- Front wall and floor of a welded oil tank, about 115 L, beside a hydraulic pump.
- Datum: tank's middle, on the surface it stands on; x along, y to the rear, z up.
- End walls: inner faces at x = ±550. They carry the tank.
- Rear wall: inner face at y = 132, lower edge at z = 18.
- Top sheet: underside at z = 417, front edge at y = −135.
- Drain sockets in the end walls: centre z = 38, 20 bore. As little oil as possible should stay behind.
- Suction pipe, 54 outside, through the front at x = 505, z = 220.
- Weld socket, 44 outside, through the front at x = 420, z = 320.
- A baffle is welded across the middle.
- Load: the oil's own weight; no pressure.
- 40 tanks a year.

A tank leaks at its welds, and the worst place for one is the low front edge. Making wall and floor from one sheet puts a bend there instead. The piece is an L of 3 mm S235, laser cut and bent once, 1100 long to fit between the end walls.

The wall's outside is at y = −135 and it stops at z = 417, under the top sheet. The floor stops at y = 132, against the rear wall, with its underside at 18, level with that wall's edge. Both joints are then open to a weld from outside.

The floor's upper face is at 21, and the drain's bore starts at 28, so about 7 mm of oil stays behind.

Oil 0.4 m deep presses with 3.4 kPa. Over the floor's 264 span that bends 3 mm sheet to about 20 MPa.

Both openings are cut in the flat, 0.2 larger than the pipe and socket welded into them.

CAD program (build123d, mm):

```python
"""Tank trough."""

from build123d import *

X, Y, Z = Vector(1, 0, 0), Vector(0, 1, 0), Vector(0, 0, 1)
DOWN = (Align.CENTER, Align.CENTER, Align.MAX)
OIL_TANK = (1100, 270, 420)
TANK_WALL = 3
TANK_FLOOR = 18
SUCTION = (505, 220)
SUCTION_D = 54
CASE_DRAIN = (420, 320)
SOCKET_D = {20: 30, 32: 44}


def facing(point, way=Z, across=None):
    """The plane at a point that looks one way."""
    way = Vector(way)
    return Plane(point, across or (Y if abs(way.X) > 0.9 else X), way)


def holes(face, spots, d, depth):
    if spots:
        with Locations([face.location * Pos(*spot) for spot in spots]):
            Cylinder(d / 2, depth, align=DOWN, mode=Mode.SUBTRACT)


def folded(face, points, thick, width, radius=None):
    """A strip of sheet whose middle runs along the points, with a bend at each corner; radius: inside, of all bends or of each."""
    with BuildSketch(face) as outline:
        with BuildLine():
            FilletPolyline(*points, radius=[r + thick / 2 for r in radius] if isinstance(radius, list) else (radius or thick) + thick / 2)
        trace(line_width=thick)
    extrude(outline.sketch, width, face.z_dir)


(length, width, high), t = OIL_TANK, TANK_WALL
with BuildPart() as trough:
    folded(facing(X * -length / 2, X), [(t / 2 - width / 2, high - t), (t / 2 - width / 2, TANK_FLOOR + t / 2), (width / 2 - t, TANK_FLOOR + t / 2)], t, length)
    holes(facing(Y * -width / 2, -Y), [SUCTION], SUCTION_D + 0.2, t)
    holes(facing(Y * -width / 2, -Y), [CASE_DRAIN], SOCKET_D[32] + 0.2, t)

result = trough.part
```
